- One of two upright brackets that hold a small video camera between two decks and let the pilot set its tilt.
- Datum: the camera's tilt axis.
- Decks: the lower one's top face is 11.5 mm below the axis, the upper one's underside 11.5 mm above. They are 3 and 2 mm thick. Each has a slot 12.05 x 2.1 mm, centred 3.2 mm aft.
- Camera: M2 side threads on the axis and 5.5 mm above it when level.
- Tilt: from level to 35 degrees nose up, set by hand, then held by the screws against vibration.
- A nose shell locates on the bracket's front edge, 8 mm ahead of the axis.
- 1,000 a year; one shape must serve both sides.

A flat plate can be turned over for the other side, so I rout it from 2 mm 6061-T6 sheet. Tabs 12 mm long drop into the deck slots and end flush with the decks' outer faces.

The shoulders are 23.08 mm apart, 0.08 mm more than the decks, so closing the decks nips the plate and it can't rattle. Round reliefs of 1.1 mm radius beside each tab let the shoulders seat fully.

The pivot hole is 2.2 mm. The second screw runs in a curved slot of the same width, 5.5 mm from the pivot. Its end centres stand at 56 and 89 degrees from the aft direction. The screw's 0.1 mm of side play adds about one degree at each end, which gives the full 35 degrees with a stop at both limits. Tightening both screws clamps the camera where it is set.

The front edge stands 8 mm ahead of the pivot for the nose shell.

The model, in FreeCAD:

```python
"""Camera plate. Lies flat: x runs aft from the camera's pivot, y is up."""

import math

import FreeCAD as App
import Part
from FreeCAD import Vector

ARM_T = 6
LOWER_T = 3
TOP_T = 2
CAMERA_PLATE_T = 2
ARM_Z = 10  # height above the ground of the underside of the craft's arms; the lower deck lies on top of them
DECK_GAP = 23
LOWER_Z = ARM_Z + ARM_T
DECK_Z = LOWER_Z + LOWER_T
TOP_Z = DECK_Z + DECK_GAP
CORNER_R = 1.1  # corners of routed outlines
M2_CLEAR = 2.2
TAB_Y = -54.8
TAB_L = 12
TAB_NIP = 0.04
CAMERA_Y = -58
CAMERA_Z = 30.5
CAMERA_TILT_MAX = 35
CAMERA_LOCK = 5.5


def line(*points):
    return Part.makePolygon([Vector(x, y, 0) for x, y in points]).Edges


def arc(*points):
    return [Part.Arc(*[Vector(x, y, 0) for x, y in points]).toShape()]


def prism(edges):
    return Part.Face(Part.Wire(edges)).extrude(Vector(0, 0, CAMERA_PLATE_T))


def rounded(points, radius=CORNER_R):
    shape = prism(line(*points, points[0]))
    corners = [e for e in shape.Edges if e.BoundBox.ZLength > CAMERA_PLATE_T / 2]
    return shape.makeFillet(radius, corners)


def polar(radius, angle):
    a = math.radians(angle)
    return radius * math.cos(a), radius * math.sin(a)


def slot_arc(radius, start, end, width):
    r = width / 2
    (x1, y1), (x2, y2) = polar(radius, start), polar(radius, end)
    dx1, dy1 = polar(r, start - 90)
    dx2, dy2 = polar(r, end + 90)
    middle = (start + end) / 2
    return prism(
        arc(polar(radius + r, start), polar(radius + r, middle), polar(radius + r, end))
        + arc(polar(radius + r, end), (x2 + dx2, y2 + dy2), polar(radius - r, end))
        + arc(polar(radius - r, end), polar(radius - r, middle), polar(radius - r, start))
        + arc(polar(radius - r, start), (x1 + dx1, y1 + dy1), polar(radius + r, start))
    )


low, high, tab = DECK_Z - TAB_NIP - CAMERA_Z, TOP_Z + TAB_NIP - CAMERA_Z, TAB_Y - CAMERA_Y
left, right = tab - TAB_L / 2, tab + TAB_L / 2
bottom, top = low - (LOWER_T - TAB_NIP), high + TOP_T - TAB_NIP

# the arcs are reliefs, so that the shoulders seat
plate = prism(
    arc((left - 2 * CORNER_R, low), (left - CORNER_R, low + CORNER_R), (left, low))
    + line((left, low), (left, bottom), (right, bottom), (right, low))
    + arc((right, low), (right + CORNER_R, low + CORNER_R), (right + 2 * CORNER_R, low))
    + line((right + 2 * CORNER_R, low), (15, low), (15, low + 4), (12.5, high - 4), (12.5, high),
           (right + 2 * CORNER_R, high))
    + arc((right + 2 * CORNER_R, high), (right + CORNER_R, high - CORNER_R), (right, high))
    + line((right, high), (right, top), (left, top), (left, high))
    + arc((left, high), (left - CORNER_R, high - CORNER_R), (left - 2 * CORNER_R, high))
    + line((left - 2 * CORNER_R, high), (-6, high), (-8, 5), (-8, low), (left - 2 * CORNER_R, low))
)
plate = plate.cut(rounded([(3, -7.5), (11, -7.5), (8.5, 4), (6, 1)]))
plate = plate.cut(Part.makeCylinder(M2_CLEAR / 2, CAMERA_PLATE_T))
# the lock screw's slot ends the tilt
plate = plate.cut(slot_arc(CAMERA_LOCK, 89 - CAMERA_TILT_MAX + 2, 89, M2_CLEAR))

result = plate
Part.show(result)
```
